This link joins a palletizing robot's shoulder and elbow, carries 210 kg that act up to 2.3 m from the shoulder, and is twisted whenever the robot swings; 300 a year. Lengths run from the shoulder axis, depths from the robot's centre plane. Reducer carriers seat at depth 84 (Ø240; 21 M10 on R105, six M14 on R75) and, 1,025 along, at depth 98 (Ø220; 18 M10 on R101, six M14 on R80). Their cases, Ø282 and Ø246, turn beside them up to depths 77 and 91. At 543, a Ø60 strut pin loaded with 26 kN at depth 245 needs support up to depth 160. Over the elbow, a Ø128 shaft foot (Ø50 pilot, six M10 on R44) sits at depth 148.

Fixed plugs at R155, depths 24 to 44, reach 20 mm out from radii 47° and 13° behind upright and stop it 94.3° forward and 42.3° back. They push with up to 107 kN, and the one that stops it forward with 430 kN in a runaway. A Ø30 elbow stop tube pushes 80 kN rearward and toward the shoulder, 65.3° to the axis, at 659 along, 25 rearward, depth -30. A Ø28.5 conduit passes inside.

Stiffness in twist and room for the conduit both ask for a closed box. Ductile iron, sand cast round one core, gives it in one piece and stands the blows at the stops, short of a runaway's.

The arm is 320 mm wide at the shoulder, 192 at the waist and 272 at the elbow, and 100 mm deep. Waist walls are 12 mm. There the load bends it with 2,060 N × 1.77 m = 3,640 N m, only about 14 MPa on 260 cm³. The strut pushes 149 mm beside the middle of the box and bends it sideways with 26 kN × 0.149 m = 3,870 N m at most, another 22 MPa on 176 cm³. The critical places are the two recesses through which the carrier screws are reached, because the box is open there. The near wall therefore thickens to a 24 mm rim round each. I estimate 100 MPa from twist, to be tested.

Two dogs on the shoulder hub meet the plugs. A runaway shears the forward one's root, about 19 × 73 mm, with 310 MPa: it yields, so the arm must be replaced afterwards, and a test must show that the dog holds. A lug 46 mm wide on the far wall holds the elbow's tube, running in line with its push. A boss reaches out to the strut pin, which sits 90 mm deep. Both reducer seats are milled in one clamping, so the axes come out parallel.

The part in build123d (millimetres):

```python
"""Lower arm."""

import math
from collections import namedtuple
from functools import cache
from build123d import *

ARM_L = 1025
STRUT_ABOVE = 543
DRAFT, STOCK, LEAD_IN = 1.5, 4, 1
SLOPE = math.tan(math.radians(DRAFT))
MARK_W, MARK_DEEP = 6, 2.5  # zero marks: at an axis's zero one gauge blade enters a slot in each link
PITCH = {3: 0.5, 4: 0.7, 5: 0.8, 6: 1, 8: 1.25, 10: 1.5, 12: 1.75, 14: 2, 16: 2}
CLEARANCE = {3: 3.4, 4: 4.5, 5: 5.5, 6: 6.6, 8: 9, 10: 11, 12: 13.5, 14: 15.5, 16: 17.5}
COUNTERBORE = {5: 10, 6: 11, 8: 14, 10: 18, 12: 20, 16: 26}
Reducer = namedtuple("Reducer", "carrier case flange flange_from flange_to length bolt_r bolts bolt_m orbit sun planet_z planet_t centre rings")
RV2 = Reducer(120, 141, 166, 72, 98, 122, 155, 24, 10, 62, 18, 3, 14, 27, ((10, 105, (-34.5, -23, -11.5, 0, 11.5, 23, 34.5)), (14, 75, (-10, 10))))
RV3 = Reducer(110, 123, 146, 83, 108, 122, 136, 16, 10, 58, 18, 3, 14, 27, ((10, 101, (-32.5, -19.5, -6.5, 6.5, 19.5, 32.5)), (14, 80, (-10, 10))))
SPIGOT = 5
CRUSH_D = 30
CRUSH_SUNK = 8
STRUT_BOSS_R, STRUT_BOSS, STRUT_CAST_R = 45, 160, 17
J2_STOP_ANGLE = 120
J2_STOP_SPAN = 17
J2_PLUG_L = 20
DOGS, DOG_R, DOG_END = [(1, -94.3, 14), (-1, 42.3, 11)], 165, 25  # two dogs on the arm's hub: the plug that each meets (1 is the one 47 degrees behind upright), the arm's angle there (forward is negative), and half the dog's span
ARM_FAR, ARM_MID, ARM_NEAR, ARM_WALL = 46, 96, 146, 12
ARM_ROWS = [(0, 160, 9), (40, 155, 9), (100, 143, 10), (170, 130, 13), (250, 118, 18), (340, 108, 22), (440, 100, 25), (540, 96, 26),
            (640, 97, 25), (740, 103, 21), (830, 113, 16), (910, 124, 11), (980, 133, 9), (ARM_L, 136, 9)]
ARM_CORE_W, ARM_CORE_CORNER, ARM_RIM, ARM_WELL_FLOOR = 168, 14, 24, 64
ARM_NEAR_WALLS = [(100, ARM_RIM), (270, ARM_RIM), (400, ARM_WALL), (685, ARM_WALL), (815, ARM_RIM), (940, ARM_RIM)]  # along the arm, thickness
Hub = namedtuple("Hub", "x floor seat face recess cup end_x end_r")
HUB2 = Hub(0, 118, 108, 84, 131, 144, 168, 97)
HUB3 = Hub(ARM_L, 131, 122, 98, 118, 127, ARM_L - 108, 96)
LENS_IN, LENS_SPAN = 58, 45  # the pockets of the screw clusters
ARM_PORTS = [(0, 84, 180), (ARM_L, 76, 160)]  # grease ports: hub, radius, angle
VENT_X, VENT_DEEP = (228, 838), 37
ARM_BOSS_R, CUP_STOCK = 40, 3
FAR_WALL_HOLES = [(x, y) for x in (212, 848) for y in (-16, 16)]  # threads for cable holders
J3_STOP_ANGLE, J3_CRUSH_L = -65.3, 50
J3_LUG_W, J3_LUG_EDGE, J3_LUG_FACE, J3_LUG_OUTLINE = 46, 6, 50, [(-122, 56), (-5, 8, 12), (-3, -53, 8), (26, -53, 8), (64, 68)]
CLAMPS = [(236, 26, 62), (ARM_L + 25, 86, HUB3.floor - 2)]  # seats of the conduit's clamps, on the far wall and behind the elbow's shaft foot
FOREARM_MID = -30
LOW_PADS = [(322, -134), (1176, 61)]  # pads on the forearm, under its root and over its tip: x, height; the first meets the stop tube
PEDESTAL_D = 128
PEDESTAL_SEAT = 148
PEDESTAL_PILOT = 50
PEDESTAL_SCREW_R = 44
PEDESTAL_SCREWS = 6
STRUT_SHANK = 60
STRUT_SHANK_L = 90
STRUT_SCREW_SEAT = 58  # a screw from the far side holds the strut pin on the floor of its bore


def polar(radius, angle):
    return radius * math.cos(math.radians(angle)), radius * math.sin(math.radians(angle))


def circle_of(radius, count, phase=0):
    return [polar(radius, phase + 360 * k / count) for k in range(count)]


def centred(width, height, radius):
    return -width / 2, width / 2, -height / 2, height / 2, radius


def cluster_holes(ring, phase=0):
    return [polar(ring[1], phase + cluster + angle) for cluster in (0, 120, 240) for angle in ring[2]]


PEDESTAL_HOLES = circle_of(PEDESTAL_SCREW_R, PEDESTAL_SCREWS)
FLIP = Rot(180, 0, 0)
UPRIGHT = Rot(-90, 0, 0)  # turns Z into a link's Y
CUT = Mode.SUBTRACT
ON = (Align.CENTER, Align.CENTER, Align.MIN)
UNDER = (Align.CENTER, Align.CENTER, Align.MAX)


def outline(*points):
    """A polygon; a point with a third figure is rounded by that radius."""
    with BuildSketch() as sketch:
        with BuildLine():
            Polyline(*[p[:2] for p in points], close=True)
        make_face()
        for p in points:
            if len(p) == 3:
                fillet(sketch.vertices().sort_by_distance((p[0], p[1], 0))[0], p[2])
    return sketch.face()


def oblong(x0, x1, y0, y1, radius):
    return outline((x0, y0, radius), (x1, y0, radius), (x1, y1, radius), (x0, y1, radius))


def sector(inner, outer, span):
    """Part of a ring, span degrees to each side of +X."""
    with BuildSketch() as sketch:
        with BuildLine():
            for radius in (inner, outer):
                ThreePointArc(polar(radius, -span), (radius, 0), polar(radius, span))
            for angle in (-span, span):
                Line(polar(inner, angle), polar(outer, angle))
        make_face()
    return sketch.face()


@cache
def turned(*profile):
    """A solid about Z from (radius, z) points."""
    with BuildPart() as part:
        revolve(outline(*profile).moved(Location(Plane.XZ)), Axis.Z)
    return part.part


def pocket(width, height, radius, depth):
    """From z = 0 down, or up if depth is negative."""
    return Solid.extrude(oblong(*centred(width, height, radius)), (0, 0, -depth))


def tapered(face, z0, z1, edge=0, taper=DRAFT):
    """The face drawn from z0 to z1 with draft, its far edge rounded."""
    plane = Plane(origin=(0, 0, z0), z_dir=(0, 0, z1 - z0))
    with BuildPart() as part:
        extrude(face.moved(Pos(0, 0, z0)), abs(z1 - z0), dir=plane.z_dir)
        draft(part.faces() - part.faces().filter_by(Plane.XY), plane, taper)
        if edge:
            fillet(part.faces().filter_by(Plane.XY).sort_by(Axis(plane.origin, plane.z_dir))[-1].edges(), edge)
    return part.part


def drafted(face, low, mid, high, edge=0, taper=DRAFT):
    """The face at the parting, drawn both ways with draft."""
    with BuildPart() as part:
        add([tapered(face, mid, high, edge, taper), tapered(face, mid, low, edge, taper)])
    return part.part


def boss(radius, low, mid, high, edge=2):
    """A cast barrel, widest at the parting."""
    return turned((0, low), (radius - (mid - low) * SLOPE, low, edge), (radius, mid), (radius - (high - mid) * SLOPE, high, edge), (0, high))


def hollow(radius, floor, mouth, edge=4):
    """A cast recess that widens from its floor to its mouth, or a boss that widens toward its foot."""
    return turned((0, floor), (radius, floor, edge), (radius + abs(mouth - floor) * SLOPE, mouth), (0, mouth))


def faced(radius, height=12):
    """The stock that is milled off above z = 0."""
    return turned((0, 0), (radius, 0), (radius, height), (0, height))


def bored(diameter, depth):
    """A seat below z = 0 with its lead-in."""
    r = diameter / 2
    return turned((0, 0), (r + LEAD_IN, 0), (r, -LEAD_IN), (r, -depth), (0, -depth))


def sunk(diameter, depth):
    return turned((0, 0), (diameter / 2, 0), (diameter / 2, -depth), (0, -depth))


def drill_point(diameter, angle=140):
    return diameter / 2 / math.tan(math.radians(angle / 2))


def tap_drill(m, pitch=None):
    return round((m - (pitch or PITCH[m])) * 10 + 0.1) / 10


def tapped(m, depth, pitch=None, drill=None):
    """A blind thread below z = 0; the drill goes three pitches deeper."""
    core, drill = tap_drill(m, pitch), drill or depth + 3 * (pitch or PITCH[m])
    return turned((0, 0), (m / 2, 0), (m / 2, -depth), (core / 2, -depth), (core / 2, -drill), (0, -drill - drill_point(core)))


def pattern(feature, points):
    return [feature.moved(Pos(x, y)) for x, y in points]


def strut_hole():
    """The bore of the strut pin as cast."""
    return hollow(STRUT_CAST_R, ARM_MID + 2, STRUT_BOSS + STOCK + 1)


def strut_cuts(radius):
    """The strut pin's boss at z = 0, with the seat of its screw behind."""
    seat = STRUT_BOSS - STRUT_SCREW_SEAT
    return [faced(radius + 1), bored(STRUT_SHANK, STRUT_SHANK_L), sunk(CLEARANCE[12], seat), sunk(COUNTERBORE[12], STRUT_SCREW_SEAT - ARM_FAR + 1).moved(Pos(0, 0, -seat))]


def zero_mark(place, start, end):
    """A slot along that frame's X, below its z = 0."""
    return pocket(end - start + MARK_W, MARK_W, MARK_W / 2 - 0.01, 3 * MARK_DEEP).moved(place * Pos((start + end) / 2, 0, 2 * MARK_DEEP))


def slice_at(x, y0, y1, z0, mid, z1, radius):
    """A link's section across X, with draft from the parting and round edges."""
    up, down = (z1 - mid) * SLOPE, (mid - z0) * SLOPE
    face = outline((y1, mid), (y1 - up, z1, radius), (y0 + up, z1, radius), (y0, mid), (y0 + down, z0, radius), (y1 - down, z0, radius))
    return face.moved(Location(Plane.YZ.offset(x)))


def between(rows, x):
    """A row at x, straight between its neighbours."""
    a, b = next((a, b) for a, b in zip(rows, rows[1:]) if x <= b[0])
    return tuple(p + (q - p) * (x - a[0]) / (b[0] - a[0]) for p, q in zip(a, b))


ARM_VENTS = [Pos(x, 3 - between(ARM_ROWS, x)[1], ARM_MID) * UPRIGHT * FLIP for x in VENT_X]
ARM_MARKS = [(Pos(hub.x, 0, ARM_FAR + 4) * Rot(0, 0, 90) * FLIP, hub.cup - 4, hub.cup + 20) for hub in (HUB2, HUB3)]
DOG_TURNS = [Rot(0, 0, J2_STOP_ANGLE + way * J2_STOP_SPAN - angle - 90) for way, angle, _ in DOGS]  # where the plugs' feet stand, seen from the arm, when a dog meets its plug
J3_LUG = Pos(ARM_L, 0) * Rot(0, 0, J3_STOP_ANGLE - 90) * Pos(*LOW_PADS[0]) * Rot(0, 0, -90) * Pos(J3_CRUSH_L - CRUSH_SUNK, 0)  # X runs with the blow
J3_CRUSH_SEAT = J3_LUG * Pos(0, 0, FOREARM_MID) * Rot(0, -90, 0)


def arm_slice(x, half, edge, far_wall=0, near_wall=0):
    return slice_at(x, -half, half, ARM_FAR + far_wall, ARM_MID, ARM_NEAR - near_wall, edge)


def stop_lug():
    with BuildPart() as lug:
        extrude(outline(*J3_LUG_OUTLINE).moved(Location(Plane.XZ)), J3_LUG_W / 2, both=True)
        draft(lug.faces().filter_by(Plane.XZ), Plane(origin=(0, 0, ARM_FAR), z_dir=(0, 0, -1)), DRAFT)
        first, *_, last = lug.faces().sort_by(Axis.Y)
        fillet([edge for cheek in (first, last) for edge in cheek.edges() if edge.center().Z < ARM_FAR], J3_LUG_EDGE)
    return lug.part


@cache
def lower_arm_outside():
    with BuildPart() as arm:
        loft([arm_slice(*row) for row in ARM_ROWS])
        add(stop_lug().moved(J3_LUG))
        fillet(arm.edges(Select.NEW), 4)
        for (x, half, edge), keep in ((ARM_ROWS[0], Keep.BOTTOM), (ARM_ROWS[-1], Keep.TOP)):
            add(boss(half, ARM_FAR, ARM_MID, ARM_NEAR, edge).moved(Pos(x, 0) * Rot(0, 0, 90)).split(Plane.YZ.offset(x), keep))
        for turn, (way, _, span) in zip(DOG_TURNS, DOGS):
            add(drafted(sector(HUB2.cup - 6, DOG_R, span + 1), DOG_END, ARM_MID, ARM_MID + 6).moved(turn * Rot(0, 0, way * (span + 6))))
        foot = ARM_BOSS_R + 8
        add(turned((0, ARM_NEAR - 4), (foot + 2, ARM_NEAR - 4), (foot, ARM_NEAR + 1), (ARM_BOSS_R, ARM_NEAR + 5, 6), (ARM_BOSS_R - 1, STRUT_BOSS + STOCK), (0, STRUT_BOSS + STOCK)).moved(Pos(STRUT_ABOVE, 0)))
        add(hollow(PEDESTAL_D / 2 + 1, PEDESTAL_SEAT + 3, HUB3.floor - 2, 2).moved(Pos(ARM_L, 0)))
        add(strut_hole().moved(Pos(STRUT_ABOVE, 0)), mode=CUT)
        for hub in (HUB2, HUB3):
            add(hollow(hub.cup, hub.face - SPIGOT - CUP_STOCK, DOG_END - 5, 3).moved(Pos(hub.x, 0)), mode=CUT)
    return arm.part


def recess_outline(hub):
    turn = math.degrees(math.acos((hub.recess - hub.end_r) / abs(hub.end_x - hub.x)))
    way = math.copysign(1, hub.end_x - hub.x)
    (a, b), (c, d) = polar(hub.recess, turn), polar(hub.end_r, turn)
    a, c = hub.x + way * a, hub.end_x + way * c
    with BuildSketch() as sketch:
        with BuildLine():
            ThreePointArc((a, b), (hub.x - way * hub.recess, 0), (a, -b))
            Line((a, -b), (c, -d))
            ThreePointArc((c, -d), (hub.end_x + way * hub.end_r, 0), (c, d))
            Line((c, d), (a, b))
        make_face()
    return sketch.face()


@cache
def lower_arm_room():
    """The hollow shank and the two recesses that open into it."""
    with BuildPart() as room:
        loft([arm_slice(x, ARM_CORE_W / 2, ARM_CORE_CORNER, ARM_WALL, wall) for x, wall in ARM_NEAR_WALLS], ruled=True)
        add([tapered(recess_outline(hub), ARM_NEAR, ARM_WELL_FLOOR, 6) for hub in (HUB2, HUB3)])  # wells between solid flanks
        for hub in (HUB2, HUB3):  # the cups over the reducers stay
            add(turned((0, 30), (hub.cup + 12, 30), (hub.cup + 12, hub.floor - 14, 6), (hub.cup - 4, hub.floor + 1), (hub.cup - 4, 160), (0, 160)).moved(Pos(hub.x, 0)), mode=CUT)
        add(turned((0, 30), (STRUT_BOSS_R, 30), (STRUT_BOSS_R, 160), (0, 160)).moved(Pos(STRUT_ABOVE, 0)), mode=CUT)
        add(hollow(18, CLAMPS[0][2] + 3, 30, 2).moved(Pos(*CLAMPS[0][:2])), mode=CUT)
        for hub in (HUB2, HUB3):
            add(tapered(recess_outline(hub), ARM_NEAR, hub.floor, 3))
            add(tapered(recess_outline(hub), ARM_NEAR, ARM_NEAR + 42))  # core print
        add(hollow(PEDESTAL_D / 2, PEDESTAL_SEAT + 3, HUB3.floor - 2, 2).moved(Pos(ARM_L, 0)), mode=CUT)
    return room.part


def lens_points(hub):
    """A cluster's pocket: its two ends, and the middles of its outer and inner arc."""
    r, inner = hub.recess - 6, LENS_IN + (9 if hub is HUB3 else 0)
    return polar(r, -LENS_SPAN), (r, 0), polar(r, LENS_SPAN), (inner, 0)


def lens(hub):
    start, outer, end, inner = lens_points(hub)
    with BuildSketch() as sketch:
        with BuildLine():
            ThreePointArc(start, outer, end)
            ThreePointArc(end, inner, start)
        make_face()
        fillet(sketch.vertices(), 6.5)
    return sketch.face()


with BuildPart() as arm:
    add(lower_arm_outside())
    add(lower_arm_room(), mode=CUT)
    for hub, rv in ((HUB2, RV2), (HUB3, RV3)):
        with Locations(Pos(hub.x, 0, hub.face - SPIGOT) * FLIP):  # the floor is faced where the case turns beside it
            add([faced(hub.cup - 1), bored(2 * rv.carrier, SPIGOT)], mode=CUT)
        with Locations((hub.x, 0, hub.seat)):
            add([Solid.extrude(lens(hub), (0, 0, hub.floor - hub.seat + 4)).rotate(Axis.Z, angle) for angle in (0, 120, 240)], mode=CUT)
            for holes in rv.rings:
                add(pattern(sunk(CLEARANCE[holes[0]], 32), cluster_holes(holes)), mode=CUT)
    for (x, radius, angle), hub in zip(ARM_PORTS, (HUB2, HUB3)):
        with Locations(Pos(x, 0, hub.floor - 1) * Pos(*polar(radius, angle))):
            add([faced(7, 4), tapped(10, 12, 1, 40)], mode=CUT)
    with Locations((ARM_L, 0, PEDESTAL_SEAT)):
        add([faced(PEDESTAL_D / 2 + 3), bored(PEDESTAL_PILOT, 7), *pattern(tapped(10, 26), PEDESTAL_HOLES)], mode=CUT)
    with Locations((STRUT_ABOVE, 0, STRUT_BOSS)):
        add(strut_cuts(ARM_BOSS_R), mode=CUT)
    with Locations(*CLAMPS):
        add([faced(21, 6), tapped(6, 9)], mode=CUT)
    with Locations((0, 0, ARM_FAR + ARM_WALL + 0.5)):
        add(pattern(tapped(5, 6), FAR_WALL_HOLES), mode=CUT)
    with Locations(*[turn * Pos(RV2.bolt_r, way * (J2_PLUG_L - 10), ARM_FAR - 1) for turn, (way, _, _) in zip(DOG_TURNS, DOGS)]):  # the dogs' faces
        Box(40, 20, 30, align=UNDER, mode=CUT)
    with Locations(J3_CRUSH_SEAT):
        Box(J3_LUG_FACE, J3_LUG_FACE, 2 * STOCK, align=ON, mode=CUT)
        add(bored(CRUSH_D, CRUSH_SUNK), mode=CUT)
    add([zero_mark(*mark) for mark in ARM_MARKS], mode=CUT)
    with Locations(*ARM_VENTS):
        add([faced(9), sunk(10, VENT_DEEP)], mode=CUT)

result = arm.part
```
